We need the dry housing for a pool robot's three motors, 3 m under water. Origin: robot centre, z up from the pool floor.

- Two gear motors, 42 × 92 mm, lie along x at z 112, faces at x ±135. Each has a 20 mm pilot, four M4 on a 36 mm circle and an 8 mm shaft. Couplings begin at x ±151. Peak torque 4.5 N m.
- The pump motor, 63 × 98 mm, hangs on z from a 60 mm flange under your roof, at z 162.5. Its 34 mm boss, which holds the pump shaft's two seals, passes through, with a 38 × 2 O-ring and four M4 on a 50 mm circle.
- The impeller's duct starts at z 184, 64 mm bore. No 12 mm finger may enter below it.
- A panel socket, M20, seats at x 62, z 211; its nut is 24 mm across flats.
- The cover's gasket, 3 mm cord, runs 279 × 75 mm at z 38.
- Chassis bosses: (±156.8, ±36), z 38. An upright rib on each side wall, 2.6 mm thick at y 0 with its edge at x ±155.5, sets the box in line with the bushings in which the couplings run.
- Filter baskets drop past. In place, their inner faces lean from y ±52.6 at z 38 to y ±49.3 at z 166.

Seals of 8 × 22 × 6 are stocked. Yearly need: 20,000.

Seal seats must stay round and in place under water, so I mould the box in PBT-GF30, which is stiff and takes up little water. Its one large opening is below. There one core can form the inside, and outside pressure pushes the cover onto its gasket.

Walls are 3.5 mm. Ribs stand every 40 mm along both sides, in line with the cover's screws. At 0.03 MPa a 40 mm bay sees 0.03 × 40²/(2 × 3.5²) = 2 MPa. The ribs work harder. At mid-height each is 2 mm thick and stands only 4 mm proud, and with its 40 mm of wall it spans 125 mm from flange to roof. With its ends free to turn it bends with 0.03 × 40 × 125²/8 = 2,340 N mm. Over a section modulus of 47 mm³ that is 50 MPa, against some 120 MPa for PBT-GF30, so it holds.

Each gear motor's bore has a 20 mm pilot, a shoulder, then a parallel 22 mm seat 12 mm long for two seals. It ends 15.3 mm from the motor face, just short of the coupling. Slides form these bores. Motor screws pass through the wall, with a recess for an O-ring under each head.

Eighteen posts on a 33 mm radius stand on the roof and leave gaps of about 8 mm. A tower lifts the socket to its height, and two ribs inside stop its nut from turning. Sloping fins lead the baskets past the flange.

The model, in CadQuery:

```python
"""Motor box. The dry housing of all three motors, open below; each shaft leaves through two lip seals with grease between them, and each motor screw has an O-ring under its head."""

import math
import cadquery as cq

WALL = 2.8
DRAFT = 1.0
LEAST_DRAFT = 0.6
PILOT = {2.9: 2.3, 3.5: 2.8, 4.2: 3.4}  # cored holes for ISO 7049 screws in plastics
CLEAR = {2.9: 3.4, 3.5: 4.1, 4.2: 4.8}
BOSS_D = 7.5
ENTRY_X = 62
DRIVE_Z = 112
DUCT_Z = 184
GUARD_POSTS, GUARD_R, GUARD_D = 18, 33, 3.4
BOX_X, BOX_Y, BOX_Z, BOX_WALL = 135.3, 33.5, (38, 166), 3.5
BOX_FLANGE, BOX_FLANGE_T = (152, 51.5), 4
RAMP_X, RAMP_Z = (-60, -20, 20, 60), (44, 100)  # fins that lead a basket past the flange
BOX_SCREWS = [(x, y) for x in range(-120, 121, 40) for y in (-45, 45)] + [(x, y) for x in (-147.5, 147.5) for y in (-22, 22)]
BOX_MOUNT = (156.8, 36)
BOX_KEY = (155.5, 2.6)  # a rib on each side wall of the chassis sets the box in line with the drive bushings: its edge, thickness
SEAL = (22, 6)
MOTOR_PILOT = 20
SEAL_SHOULDER, SEAL_LEAD = 2.5, 0.8  # from a motor's face to the inner seal; length of the seat's lead-in
GEAR_FACE_X = 135
GEAR_CIRCLE = 36
PUMP_CIRCLE = 50
CARRIER_BOSS = (34, 19.5)
CARRIER_RING = (38, 2)
CEILING = BOX_Z[1] - BOX_WALL
PLUG_FLATS = 24
SOCKET_Z = 211
SOCKET_TOWER_D = 35
TUB_X = 166


def tan(degrees):
    return math.tan(math.radians(degrees))


def polar(r, degrees):
    return r * math.cos(math.radians(degrees)), r * math.sin(math.radians(degrees))


def corners(x, y):
    return [(x, y), (-x, y), (-x, -y), (x, -y)]


def several(shapes):
    """A workplane that holds all these shapes."""
    return cq.Workplane("XY").newObject(shapes)


def ends(shapes):
    """Each shape, and the same turned to the other end of the robot."""
    return [s for shape in shapes for s in (shape, shape.rotate(cq.Vector(0, 0, 0), cq.Vector(0, 0, 1), 180))]


def peg(d, start, end, draft=0.0):
    """A round of diameter d at start that narrows toward end by the draft."""
    start = cq.Vector(start)
    way = cq.Vector(end) - start
    if not draft:
        return cq.Solid.makeCylinder(d / 2, way.Length, start, way)
    return cq.Solid.makeCone(d / 2, d / 2 - way.Length * tan(draft), way.Length, start, way)


def cored(d, mouth, end):
    """A cored hole with draft, of diameter d half way down."""
    return peg(d + (cq.Vector(end) - cq.Vector(mouth)).Length * tan(LEAST_DRAFT), mouth, end, LEAST_DRAFT)


def oblong(x0, x1, y0, y1, z, r=0):
    wire = cq.Wire.makePolygon([(x0, y0, z), (x1, y0, z), (x1, y1, z), (x0, y1, z)], close=True)
    return wire.fillet2D(r, wire.Vertices()) if r else wire


def block(x0, x1, y0, y1, z0, z1, draft=0.0, r=0):
    """A block with this plan at z0, whose sides lean in toward z1 by the draft."""
    d = abs(z1 - z0) * tan(draft)
    return cq.Solid.makeLoft([oblong(x0, x1, y0, y1, z0, r), oblong(x0 + d, x1 - d, y0 + d, y1 - d, z1, r and r - d)], True)


def across(profile, x0, x1):
    """A profile of (y, z) drawn out along x."""
    return cq.Workplane("YZ", origin=(x0, 0, 0)).polyline(profile).close().extrude(x1 - x0).val()


def box_form(out, z0, z1):
    """The box's inside grown by a distance, between two heights."""
    x, y = (v + out + (BOX_Z[1] - BOX_WALL - z0) * tan(LEAST_DRAFT) for v in (BOX_X, BOX_Y))
    return block(-x, x, -y, y, z0, z1, LEAST_DRAFT, 11 + out)


def gear_screws():
    return [(y, DRIVE_Z + z) for y, z in (polar(GEAR_CIRCLE / 2, a) for a in (45, 135, 225, 315))]


def pump_screws():
    return [polar(PUMP_CIRCLE / 2, a) for a in (45, 135, 225, 315)]


GEAR_HEAD_X = BOX_X + BOX_WALL + 0.9  # the faces under the gear motors' screw heads
SEAT_END = SEAL_SHOULDER + 2 * SEAL[1]


def seal_seat(mouth):
    """A shaft's bore as (radius, distance from the motor's face): the pilot, a shoulder, the parallel seat of two lip seals (DIN 3760, 22 H8) and its lead-in."""
    r = SEAL[0] / 2
    return [(MOTOR_PILOT / 2, SEAL_SHOULDER), (r, SEAL_SHOULDER), (r, SEAT_END), (r + 0.35 * (mouth - SEAT_END), mouth)]


def socket_tower(under):
    """The tower that carries the supply socket, taken in by a depth."""
    return peg(SOCKET_TOWER_D - 2 * under, (ENTRY_X, 0, SOCKET_Z - under), (ENTRY_X, 0, CEILING - 1 if under else BOX_Z[1] - 1), -DRAFT)


(z0, z1), ceiling, flange = BOX_Z, CEILING, BOX_Z[0] + BOX_FLANGE_T
gland = SEAT_END + SEAL_LEAD

base = cq.Workplane("XY", origin=(0, 0, z0))
lugs = base.pushPoints([(x - math.copysign(6, x), y) for x, y in corners(*BOX_MOUNT)]).slot2D(22, 10).extrude(-1, combine=False)
keys = cq.Workplane("XY", origin=(0, 0, z0)).rect(2 * BOX_KEY[0] + 11, 11).extrude(-1).edges("|Z").fillet(2)
plate = (
    cq.Workplane("XY", origin=(0, 0, z0))
    .rect(2 * BOX_FLANGE[0], 2 * BOX_FLANGE[1])
    .extrude(-1)
    .edges("|Z")
    .fillet(10)
    .union(lugs)
    .union(keys)
)
# the plate's whole outline, drawn up with draft
rim = plate.faces(">Z").wires().toPending().extrude(BOX_FLANGE_T, combine=False, taper=DRAFT)
part = cq.Workplane(obj=box_form(BOX_WALL, z0, z1)).union(rim)
part = part.union(several([peg(BOSS_D, (x, y, z0 + 13), (x, y, z0 + 1), -DRAFT) for x, y in BOX_SCREWS]))

side = [x for x, y in BOX_SCREWS if y > BOX_Y]
rib = [(BOX_Y + 2.5, flange - 1), (BOX_Y + 9, flange - 1), (BOX_Y + 8.8, z0 + 13), (BOX_Y + 7.6, z1 - 30), (BOX_Y + 2.5, z1 - 8)]
part = part.union(several(ends([across(rib, x - 2, x + 2).intersect(block(x - 1.55, x + 1.55, 30, 50, z0, z1, 0.51)) for x in side])))

glands = [peg(SEAL[0] + 5.2, (BOX_X + 2, 0, DRIVE_Z), (GEAR_FACE_X + gland, 0, DRIVE_Z), LEAST_DRAFT)]
glands += [peg(9.6, (BOX_X + 2, y, z), (GEAR_HEAD_X, y, z)) for y, z in gear_screws()]
part = part.union(several(ends(glands)))

ramp = [(BOX_Y + 2.5, flange - 1), (BOX_FLANGE[1] - 0.2, flange - 1), (BOX_FLANGE[1] - 0.25, RAMP_Z[0]), (BOX_Y + 2.5, RAMP_Z[1])]
part = part.union(several(ends([across(ramp, x - 2, x + 2).intersect(block(x - 1.3, x + 1.3, 30, 60, z0, z1, LEAST_DRAFT)) for x in RAMP_X])))

part = part.union(several([socket_tower(0)]))
guard = [polar(GUARD_R, 360 * k / GUARD_POSTS) for k in range(GUARD_POSTS)]  # posts under the duct keep fingers out of the impeller
part = part.union(several([peg(GUARD_D, (x, y, z1), (x, y, DUCT_Z - 1.5), LEAST_DRAFT) for x, y in guard]))
part = part.cut(several([box_form(0, z0 - 1, ceiling), socket_tower(WALL)]))

keeps = [sorted((s * (PLUG_FLATS / 2 + 0.1), s * (SOCKET_TOWER_D / 2 - 1))) for s in (1, -1)]  # two ribs keep the socket's nut from turning
part = part.union(several([block(ENTRY_X - 1.1, ENTRY_X + 1.1, *y, SOCKET_Z - 1, SOCKET_Z - 10, DRAFT) for y in keeps]))

rail = [(BOX_X + 2, DRIVE_Z - 18), (GEAR_FACE_X, DRIVE_Z - 18), (GEAR_FACE_X, DRIVE_Z + 18), (GEAR_FACE_X - 0.5, ceiling), (BOX_X + 2, ceiling)]  # rails that square the gear motors
part = part.union(several(ends([
    cq.Workplane("XZ", origin=(0, y + 1.2, 0)).polyline(rail).close().extrude(2.4).val()
    for y, z in gear_screws() if z > DRIVE_Z
])))

bore = [(0, -1), (MOTOR_PILOT / 2, -1), *seal_seat(gland), (0, gland)]
holes = [
    cq.Workplane("XY", origin=(GEAR_FACE_X, 0, DRIVE_Z))
    .polyline([(s, r) for r, s in bore])
    .close()
    .revolve(360, (0, 0, 0), (1, 0, 0))
    .val(),
    block(BOX_KEY[0] - 0.8, TUB_X, -BOX_KEY[1] / 2 - 0.05, BOX_KEY[1] / 2 + 0.05, z0, flange, -DRAFT),
]
for y, z in gear_screws():
    holes += [peg(4.2, (GEAR_FACE_X - 1, y, z), (GEAR_HEAD_X, y, z)), peg(6.4, (GEAR_HEAD_X - 0.75, y, z), (GEAR_HEAD_X + 1, y, z))]
r, cord = CARRIER_RING[0] / 2, CARRIER_RING[1]
groove = (
    cq.Workplane("XZ")
    .polyline([(r - 0.1, ceiling), (r + 1.35 * cord, ceiling), (r + 1.3 * cord, ceiling + 0.75 * cord), (r, ceiling + 0.75 * cord)])
    .close()
    .revolve(360, (0, 0, 0), (0, 1, 0))
    .val()
)
holes = ends(holes) + [groove, peg(CARRIER_BOSS[0] + 0.2, (0, 0, z1), (0, 0, ceiling), -DRAFT), peg(20.4, (ENTRY_X, 0, SOCKET_Z - WALL), (ENTRY_X, 0, SOCKET_Z), -DRAFT)]
for x, y in pump_screws():
    holes += [peg(4.2, (x, y, ceiling), (x, y, z1)), peg(6.4, (x, y, z1 - 0.75), (x, y, z1))]
holes += [cored(PILOT[3.5] + 0.1, (x, y, z0), (x, y, z0 + 10.8)) for x, y in BOX_SCREWS]
holes += [peg(CLEAR[4.2], (x, y, z0), (x, y, flange)) for x, y in corners(*BOX_MOUNT)]
part = part.cut(several(holes))

result = part
```
